A hand clamp's body is open at its side. This panel closes it against dust and keeps a loose 10 mm pivot pin and the gripping plates in place. It carries no clamping force.

Positions in mm from the pad's face (x), the bar's middle (y) and mid-plane (z).
- Lies on the body's face at z=5.1, with corners (x,y,radius): (3.3,−31.2,0), (18.7,−31.2,6), (30,−10.3,6), (39.2,−9.1,4), (42,0,20), (42.3,8.8,2.5), (32.4,8.8,0), (32.4,15.2,2), (7.3,15.2,2), (7.5,3,40), (12.3,−13.8,6), (3.3,−17.9,0).
- Clears a pad that reaches x=5.3 below y=−13.5.
- Body's hollow is open at z=5.1 from x=5.0 beside the pad, between y=−29.5 and −19, and up to y=8.3 between x=29 and 34.1. Between x=9 and 26.2 it runs out through the body's top edge, where the trigger swings.
- Body offers hexagonal holes, 1.93 across flats and 2.4 deep, at (28.6,12.4) and (39.7,6).
- Screws 2.2×6.5 come from behind at (11,−24) and (18.5,−15), through Ø4.8 holes in the body. The rear cover's bosses end there at z=−1.1; screw tips reach z=3.9.
- No fastener may show in front.
- 200,000 a year.

With no clamping force to carry, an ABS moulding 1.5 mm thick is enough. It is parted at its inner face, so that posts, pegs and lip draw straight out of the core.

Except at one tab, the outline stays 1 mm inside the body's edge. It stops at x = 6.3, clear of the pad. Two posts of 4.6 mm reach 6.2 mm down through the body and seat on the rear cover's bosses. The screws therefore pull post against boss and do not bend the panel. Their 1.8 mm pilot holes end at the panel, which leaves the front unbroken.

At the far end two round 2 mm pegs press into the hexagonal holes and crush by 0.07 mm on the flats. They also hold the cover before the screws go in. Shallow steps, 0.3 mm deep, cross the outer face.

By itself, the edge at x = 6.3 would leave a slot 1.3 mm wide and about 10 mm long into the body's hollow beside the pad. A lip 1 mm deep therefore runs under this edge, from x = 5.2 to 7.8. It lies inside the hollow, where the pad cannot reach, and its upper end slants as the hollow's does. A gap of 0.2 mm stays open round it, which stops chips and coarse grains, but most dust is finer and can still pass. The edge at y = 7.8 would leave a slit of 0.5 mm between x = 31.4 and 34.1, so a tab 0.6 mm thick covers the slit, out to y = 8.6 and as far as x = 35. Lip and tab close the side only. Above the panel's edge at y = 14.2, the trigger's mouth stays open between x = 9 and 26.2, and dust can still get in there; no side panel can close it, as the trigger needs the room.

CAD program (FreeCAD, mm):

```python
"""Front cover. x and y are the brief's; z = 0 is the panel's inner face, at z=5.1 in the brief."""

import math

import FreeCAD as App
import Part
from FreeCAD import Vector

slope = 1
web_half = 1.1
frame_half = 5.1
cover_thick, cover_inset, cover_edge, cover_start = 1.5, 1, 0.8, 6.3
panel_depth, panel_margin, panel_corner = 0.3, 1.4, 0.7
arm_panels = [(-13.3, -9), (-20.8, -16.5), (-28.3, -24)]
post_d, pilot_d = 4.6, 1.8  # for the cover screws
peg_d = 2
peg_length, peg_chamfer = 2.2, 0.3
arm_tip, neck = -31.2, cover_start - cover_inset
neck_top = -13.8 - (12.3 - neck) * 4.1 / 9
body_outline = [(neck, arm_tip, 0), (18.7, arm_tip, 6), (30, -10.3, 6), (39.2, -9.1, 4), (42, 0, 20), (42.3, 8.8, 2.5),
                (32.4, 8.8, 0), (32.4, 15.2, 2), (7.3, 15.2, 2), (7.5, 3, 40), (12.3, -13.8, 6), (neck, neck_top, 0)]
body_panels = [(9, 12.6), (-5.8, 5.8), *arm_panels]
body_screws, body_pegs = [(11, -24), (18.5, -15)], [(28.6, 12.4), (39.7, 6)]
lip_outline, lip_depth = [(5.2, -29.3), (7.8, -29.3), (7.8, -17.95), (5.2, -19.15)], 1  # 0.2 clear of the hollow's walls
tab_middle, tab_size, tab_thick = (33, 7.8), (4, 1.6), 0.6  # stays below the panel's rounded edge
inner_radius = 0.005  # keeps the sharp inner corner round enough to fillet over
down = Vector(0, 0, -1)


def outline(corners, inset, z):
    """Closed outline with rounded corners (x, y, radius), counterclockwise, moved in by inset."""
    points = [Vector(x, y, z) for x, y, _ in corners]
    bends = []
    for i, corner in enumerate(points):
        radius = corners[i][2]
        back = (points[i - 1] - corner).normalize()
        ahead = (points[(i + 1) % len(points)] - corner).normalize()
        half = back.getAngle(ahead) / 2
        between = (back + ahead).normalize()
        side = 1 if ahead.cross(back).z > 0 else -1  # -1 at an inner corner
        if radius:
            radius = max(radius - side * inset, 0)
        elif side < 0:
            radius = inset - cover_inset + inner_radius
        corner = corner + between * (side * inset / math.sin(half))
        start = corner + back * (radius / math.tan(half))
        middle = corner + between * (radius / math.sin(half) - radius)
        end = corner + ahead * (radius / math.tan(half))
        bends.append((start, middle, end, radius))

    edges = []
    for i, (start, middle, end, radius) in enumerate(bends):
        if radius:
            edges.append(Part.Arc(start, middle, end).toShape())
        edges.append(Part.LineSegment(end, bends[(i + 1) % len(bends)][0]).toShape())
    return Part.Wire(edges)


def tapered(corners, inset, height):
    """Solid from z = 0 to height, narrowing by the slope."""
    narrowing = abs(height) * math.tan(math.radians(slope))
    return Part.makeLoft([outline(corners, inset, 0), outline(corners, inset + narrowing, height)], True, True)


panel = tapered(body_outline, cover_inset, cover_thick)
top = max(panel.Faces, key=lambda face: face.CenterOfMass.z)
panel = panel.makeFillet(cover_edge, top.Edges)

# shallow steps across the arm
core = Part.Face(outline(body_outline, cover_inset + panel_margin + panel_corner, cover_thick))
steps = []
for low, high in body_panels:
    strip = Part.makePlane(100, high - low - 2 * panel_corner, Vector(-50, low + panel_corner, cover_thick))
    step = core.common(strip).Faces[0].makeOffset2D(panel_corner)
    steps.append(step.extrude(down * panel_depth))
for step in steps:
    panel = panel.cut(step)

additions = []
for x, y in body_pegs:
    straight = peg_length - peg_chamfer
    additions.append(Part.makeCylinder(peg_d / 2, straight, Vector(x, y, 0), down))
    additions.append(Part.makeCone(peg_d / 2, peg_d / 2 - peg_chamfer, peg_chamfer, Vector(x, y, -straight), down))

# a post passes through the body and seats on the rear cover's boss
post_length = frame_half + web_half
post_end = post_d / 2 - post_length * math.tan(math.radians(slope))
pilots = []
for x, y in body_screws:
    additions.append(Part.makeCone(post_d / 2, post_end, post_length, Vector(x, y, 0), down))
    pilots.append(Part.makeCylinder(pilot_d / 2, 2 * frame_half, Vector(x, y, 0), down))

# against dust: a lip in the hollow beside the pad, and a tab over the hollow's upper edge
lip = tapered([(x, y, 0) for x, y in lip_outline], 0, -lip_depth)
(tab_x, tab_y), (tab_length, tab_width) = tab_middle, tab_size
tab_outline = [(tab_x + i * tab_length / 2, tab_y + j * tab_width / 2, 0)
               for i, j in [(-1, -1), (1, -1), (1, 1), (-1, 1)]]
tab = tapered(tab_outline, 0, tab_thick)

panel = panel.multiFuse(additions + [lip, tab])
for pilot in pilots:
    panel = panel.cut(pilot)

result = panel.removeSplitter()
Part.show(result)
```
